Behind a spraying drone's tank, one frame has to join two rotor arms, two beams and the rear legs while a 240 mm wide battery drops through its middle as far back as y = 525 (x from the middle plane, y rearward, z up from the beams' mid-height). The 36 x 80 mm beams end at (±165, 400), with M5 threads at x = ±165 ±8.5, y = 366 and 390; the arms' hinge seats centre on (±211, 466, 2), face 40° rearward of sideways and 10° down, are rolled 25° with their tops rearward, take M6 screws at ±19 x ±21 round a 25 mm cable hole, and bring 336 N m each. Leg sockets below and gusset plates above share M5 positions (±132, 408), (±203, 410) and (±116, 538), a 290 x 56 mm power board lies behind the battery, sloping 12° down to the rear through (0, 575, -23), and 30,000 frames are needed a year. Spring pins of 6 mm locate the beams from below at (±165, 378) and the gusset plates at (±133, 480). M4 screws hold the tail's covers, above and below, at (±70, 624.6) and (±152, 603), and a battery guide on each side of the battery at (y, z) = (457.5, 12.1) and (449.6, -25). The rear radar's cable comes up through a 10 mm hole at (150, 566). M3 screws hold the power board at (±42, -22), (±42, -2), (±140, 0) and (±88, 23), measured from its middle in its own sloping plane.

The battery takes the middle, so the frame is a U round a 252 mm bay. What joins the two arms is the part behind the bay, 98 mm from front to back.

It is die-cast in A380, with 3.5 mm walls, a 4 mm floor and 7 mm pads under the hinge seats. The top is left open: the die pulls straight, the power board and its wires go in from above, and the gusset plates close the corners afterwards.

Bosses run the full height from floor to rim. Those for M5 are drilled and tapped from both ends, so a gusset screw above and a leg-socket screw below share one column. The board's bosses are cut off along its 12° slope, which gives it a flat seat without brackets. Pads thicken the bay's walls where the battery guides are screwed on. The mouths for the beams shut off at 3°.

CAD program (build123d, mm):

```python
"""Rear frame."""

import functools
import math
from collections import namedtuple
from build123d import *

X, Y, Z = Vector(1, 0, 0), Vector(0, 1, 0), Vector(0, 0, 1)
CUT = Mode.SUBTRACT
BOTH = (1, -1)
PITCH = {3: 0.5, 4: 0.7, 5: 0.8, 6: 1, 8: 1.25, 16: 1.5, 30: 2}  # ISO 261 threads: coarse to M8, fine above
DRAFT, SHUT_OFF = 1, 3  # of walls; of edges where a die's halves shut on each other
FRONT_MOTOR, FRONT_SWEEP, FRONT_RISE, FRONT_CANT, FRONT_FOLD = (855, -715, 520), -33, 0.6, -10, 123
REAR_MOTOR, REAR_SWEEP, REAR_RISE, REAR_CANT, REAR_FOLD = (815, 715, 580), 41, -1.7, 16, 135
ARM_LENGTH, MOTOR_LEAN = 735, 7
DECK_ORIGIN, DECK_SLOPE = (0, -265, 505), 12
SEAT_BACK = -65
SEAT_BOLTS = [(y, z) for y in (-19, 19) for z in (-21, 21)]
FRAME_WAY_D = 25
BEAM_X = 165
BEAM_HALF = 40
BEAM_PINS = {"front": 88, "rear": 378}
FRAME_PINS = {"front": (129, 40), "rear": (133, 480)}
FRAME_PIN_D = 6
BEAM_SCREWS = {end: [(BEAM_X + x, pin + y) for x in (-8.5, 8.5) for y in (-12, 12)] for end, pin in BEAM_PINS.items()}
FRAME_WALL, FRAME_PLATE, FRAME_PAD, FRAME_FRONT = 3.5, 4, 7, -62
FRAME_HALF = BEAM_HALF + FRAME_PLATE
REAR_COLUMNS = [(132, 408), (203, 410), (116, 538)]
TAIL_COLUMNS = [(70, 624.6), (152, 603)]
CROSS_WALLS = (4.5, 6)
RADAR_LEAD = (150, 566)
RADAR_LEAD_D = 10
GUIDE_SCREWS, BAY_HALF = [(180, 612), (180, 574)], 126
POWER_BOARD_AT = (0, 302, 602)
SOCKET_SCREWS = [(x, y) for x in (-42, 42) for y in (-22, -2)]
POWER_BOARD_HOLES = [*SOCKET_SCREWS, (-140, 0), (140, 0), (-88, 23), (88, 23)]


def sin(degrees):
    return math.sin(math.radians(degrees))


def cos(degrees):
    return math.cos(math.radians(degrees))


def tan(degrees):
    return math.tan(math.radians(degrees))


def point(frame, *at):
    return (frame * Pos(Vector(*at))).position


def way(frame, along):
    return point(frame, along) - frame.position


def facing(at, along, x=None):
    """A place whose z axis points along."""
    return Plane(Vector(at), x_dir=x, z_dir=Vector(along)).location


Arm = namedtuple("Arm", "name end side hinge pod flip fold")


def arm_at(end, side, motor, sweep, rise, cant, fold):
    motor = Vector(side * motor[0], *motor[1:])
    along = Vector(side * cos(sweep) * cos(rise), sin(sweep) * cos(rise), sin(rise))
    stow = Vector(side * abs(sin(sweep)), -math.copysign(cos(sweep), sweep), 0)
    flip = 1 if along.cross(stow).Z > 0 else -1
    up = along.cross(stow) * flip
    hinge = facing(motor - along * ARM_LENGTH, (up * cos(cant) - stow * sin(cant)) * flip, along)
    pod = facing(motor, up * cos(MOTOR_LEAN) - stow * sin(MOTOR_LEAN), along)
    return Arm(f"{end} {'left' if side > 0 else 'right'}", end, side, hinge, pod, flip, fold)


DECK = Pos(DECK_ORIGIN) * Rot(DECK_SLOPE, 0, 0)
LEVEL = DECK.inverse()  # the level frame, seen from the deck
ARMS = [arm_at("front", side, FRONT_MOTOR, FRONT_SWEEP, FRONT_RISE, FRONT_CANT, FRONT_FOLD) for side in BOTH]
ARMS += [arm_at("rear", side, REAR_MOTOR, REAR_SWEEP, REAR_RISE, REAR_CANT, REAR_FOLD) for side in BOTH]
LEFT_ARM = {arm.end: arm for arm in ARMS if arm.side > 0}
Drilled = namedtuple("Drilled", "at along d depth kind", defaults=["plain"])  # kind: plain, pointed (blind), reamed, seat (blind, reamed), tapped (through) or blind (tapped)


def drilled_in(frame, at, along, *sizes):
    return Drilled(point(frame, at), way(frame, along), *sizes)


def rect(a0, a1, b0, b1):
    return [(a0, b0), (a1, b0), (a1, b1), (a0, b1)]


def left_and_right(half):
    return [*half, *((-p[0], *p[1:]) for p in reversed(half))]


def circle_of(count, radius, start=0):
    return [(radius * cos(start + 360 * k / count), radius * sin(start + 360 * k / count)) for k in range(count)]


def corner(before, at, after, radius):
    """Start, middle and end of the arc that rounds a corner."""
    u, v = (before - at).normalized(), (after - at).normalized()
    half = math.acos(u.dot(v)) / 2
    return at + u * (radius / math.tan(half)), at + (u + v).normalized() * (radius / math.sin(half) - radius), at + v * (radius / math.tan(half))


def sketch(points, height=0, r=0, inset=0, axis="z", least_r=0.3):
    """A polygon across an axis, its corners rounded by r (or by a point's third number), its sides moved in by inset (one number, or one a side)."""
    n, flat = len(points), [Vector(p[0], p[1]) for p in points]
    turn = math.copysign(1, sum(flat[k - 1].cross(flat[k]).Z for k in range(n)))
    insets = inset if isinstance(inset, list) else [inset] * n
    normals = [Z.cross(flat[(k + 1) % n] - flat[k]).normalized() * turn for k in range(n)]
    moved, radii = [], []
    for k in range(n):
        a, b, da, db = normals[k - 1], normals[k], insets[k - 1], insets[k]
        bend, radius = a.cross(b).Z, points[k][2] if len(points[k]) > 2 else r
        p = flat[k] + Vector(da * b.Y - db * a.Y, db * a.X - da * b.X) / bend
        moved.append({"z": Vector(p.X, p.Y, height), "y": Vector(p.X, height, p.Y), "x": Vector(height, p.X, p.Y)}[axis])
        radii.append(radius and max(radius - min(da, db) * math.copysign(1, bend * turn), least_r))
    arcs = [corner(moved[k - 1], moved[k], moved[(k + 1) % n], radii[k]) if radii[k] else (moved[k],) for k in range(n)]
    edges = []
    for k in range(n):
        edges += [Edge.make_three_point_arc(*arcs[k])] if radii[k] else []
        edges += [Edge.make_line(arcs[k][-1], arcs[(k + 1) % n][0])]
    return Face(Wire(edges))


def block(points, start, end, r=0, draft=0, inset=0, axis="z", least_r=0.3):
    """A sketch drawn from start to end along an axis, leaning in by the draft."""
    insets, drafts = (v if isinstance(v, list) else [v] * len(points) for v in (inset, draft))
    far = [i + abs(end - start) * tan(d) for i, d in zip(insets, drafts)]
    return Solid.make_loft([sketch(points, h, r, i, axis, least_r).outer_wire() for h, i in ((start, insets), (end, far))], ruled=True)


def rod(at, along, d, length, draft=0):
    plane = Plane(Vector(at), z_dir=Vector(along))
    return Solid.make_cone(d / 2, d / 2 - length * tan(draft), length, plane) if draft else Solid.make_cylinder(d / 2, length, plane)


def spun(profile):
    return Solid.revolve(sketch(profile, axis="y"), 360, Axis.Z)


def pad(*sizes, **more):
    add(block(*sizes, **more))


def drill(holes):
    cutters = []
    for h in holes:
        core = [(h.d / 2 - PITCH[h.d] / 2, h.depth), (h.d / 2 - PITCH[h.d] / 2, h.depth + 3 * PITCH[h.d])] if h.kind == "blind" else []
        profile = [(0, -0.5), (h.d / 2, -0.5), (h.d / 2, h.depth), *core]
        cutters.append(facing(h.at, h.along) * spun([*profile, (0, profile[-1][1] + 0.3 * h.d * (h.kind in ("pointed", "seat")))]))
    add(cutters, mode=CUT)


def seat_pad(end, height, *xs):
    """Points of the left hinge seat's pad at that height of the deck, and the pad's lean."""
    seat = LEVEL * LEFT_ARM[end].hinge * Pos(SEAT_BACK, 0, 0)
    at, n = seat.position, way(seat, X)
    return [(x, at.Y - (n.X * (x - at.X) + n.Z * (height - at.Z)) / n.Y) for x in xs], abs(math.degrees(math.asin(n.Z)))


@functools.cache
def frame_skin(end, share=0):
    """A frame's outside (share 0) or its room (1). The front frame is open below and the rear one above."""
    rim = -BEAM_HALF if end == "front" else BEAM_HALF
    if end == "front":
        seat, lean = seat_pad(end, rim, 160.5, 217)
        half = [(seat[0][0] + (FRAME_FRONT - seat[0][1]) * (seat[1][0] - seat[0][0]) / (seat[1][1] - seat[0][1]), FRAME_FRONT), seat[1], (189, 62), (189, 125), (141, 125), (141, 66), (92, 5, 40)]
        first, walls = 0, {5: CROSS_WALLS[0], 6: CROSS_WALLS[1], 7: CROSS_WALLS[0], 13: CROSS_WALLS[0]}
    else:
        seat, lean = seat_pad(end, rim, 252, 174)
        half = [(BAY_HALF, 532), (BAY_HALF, 400), (141, 385), (141, 341), (189, 341), (189, 396), *seat, (177, 586), (136, 630)]
        first, walls = 6, {}
    on_pad = [k in (first, 2 * len(half) - 2 - first) for k in range(2 * len(half))]
    return block(left_and_right(half), rim, math.copysign(FRAME_HALF - share * FRAME_PLATE, -rim), 6, [lean if p else DRAFT for p in on_pad],
                 [share * (FRAME_PAD / cos(lean) if p else walls.get(k, FRAME_WALL)) for k, p in enumerate(on_pad)])


def columns(end, spots, screw):
    """Bosses that run from a frame's open rim to its plate."""
    rim = -BEAM_HALF if end == "front" else BEAM_HALF
    return [(Pos(at) * block(circle_of(8, screw / 2 + 2.2, 22.5), rim, -rim * 1.02, draft=-0.52)) & frame_skin(end, 0.2) for at in left_and_right(spots)]


def beam_mouths(end):
    return block(rect(-250, 250, 110, 150), -BEAM_HALF, 50, draft=-SHUT_OFF) if end == "front" else block(rect(-250, 250, 320, 356), BEAM_HALF, -50, draft=-SHUT_OFF)


def seat_holes(end):
    return [drilled_in(LEVEL * arm.hinge, (SEAT_BACK, y, z), -X, d, FRAME_PAD + 1) for arm in ARMS if arm.end == end for y, z, d in [(0, 0, FRAME_WAY_D), *((*at, 6.6) for at in SEAT_BOLTS)]]


POWER_SEAT = LEVEL * Pos(POWER_BOARD_AT)


def bay_wall(side):
    """On the wall of the battery bay, z toward the battery, at the guide's screws."""
    inward = Vector(-side * cos(DRAFT), 0, -sin(DRAFT))
    spots = [point(LEVEL, 0, y, z) for y, z in GUIDE_SCREWS]
    return [facing((side * (BAY_HALF + (BEAM_HALF - p.Z) * tan(DRAFT)), p.Y, p.Z), inward, Y) for p in spots]


REAR_FRAME_HOLES = [*seat_holes("rear"),
                    *(Drilled((x, y, -FRAME_HALF), Z, 5.5, 5) for x, y in left_and_right(BEAM_SCREWS["rear"])),
                    *(Drilled((s * BEAM_X, BEAM_PINS["rear"], -FRAME_HALF), Z, FRAME_PIN_D, 5) for s in BOTH),
                    *(Drilled((x, y, BEAM_HALF), -Z, FRAME_PIN_D, 10, "pointed") for x, y in left_and_right([FRAME_PINS["rear"]])),
                    *(Drilled((x, y, z), along, 5, 14, "blind") for x, y in left_and_right(REAR_COLUMNS) for z, along in ((BEAM_HALF, -Z), (-FRAME_HALF, Z))),
                    *(Drilled((x, y, z), along, 4, 10, "blind") for x, y in left_and_right(TAIL_COLUMNS) for z, along in ((BEAM_HALF, -Z), (-FRAME_HALF, Z))),
                    *(drilled_in(POWER_SEAT, (x, y, 0), -Z, 3, 7, "blind") for x, y in POWER_BOARD_HOLES),
                    *(drilled_in(spot, (0, 0, 0), -Z, 4, 8, "tapped") for s in BOTH for spot in bay_wall(s)),
                    Drilled((*RADAR_LEAD, -FRAME_HALF), Z, RADAR_LEAD_D, 5)]
cast = False

with BuildPart() as part:
    add(frame_skin("rear"))
    add(frame_skin("rear", 1), mode=CUT)
    add(beam_mouths("rear"), mode=CUT)
    add(columns("rear", REAR_COLUMNS, 5) + columns("rear", TAIL_COLUMNS, 4) + columns("rear", [FRAME_PINS["rear"]], FRAME_PIN_D))
    for x, y in POWER_BOARD_HOLES:
        top = point(POWER_SEAT, x, y, 0)
        add(rod((top.X, top.Y - 1, -BEAM_HALF - 1), Z, 9.5, 40, 2).split(Plane(POWER_SEAT), Keep.BOTTOM))
    for side in BOTH:  # pads behind the battery guides
        pad(rect(side * (BAY_HALF + 2), side * (BAY_HALF + 6.5), 442, 465), BEAM_HALF, -BEAM_HALF - 1, r=1, draft=[-DRAFT, -DRAFT, -DRAFT, 0])
    if not cast:
        drill(REAR_FRAME_HOLES)

result = part.part
```
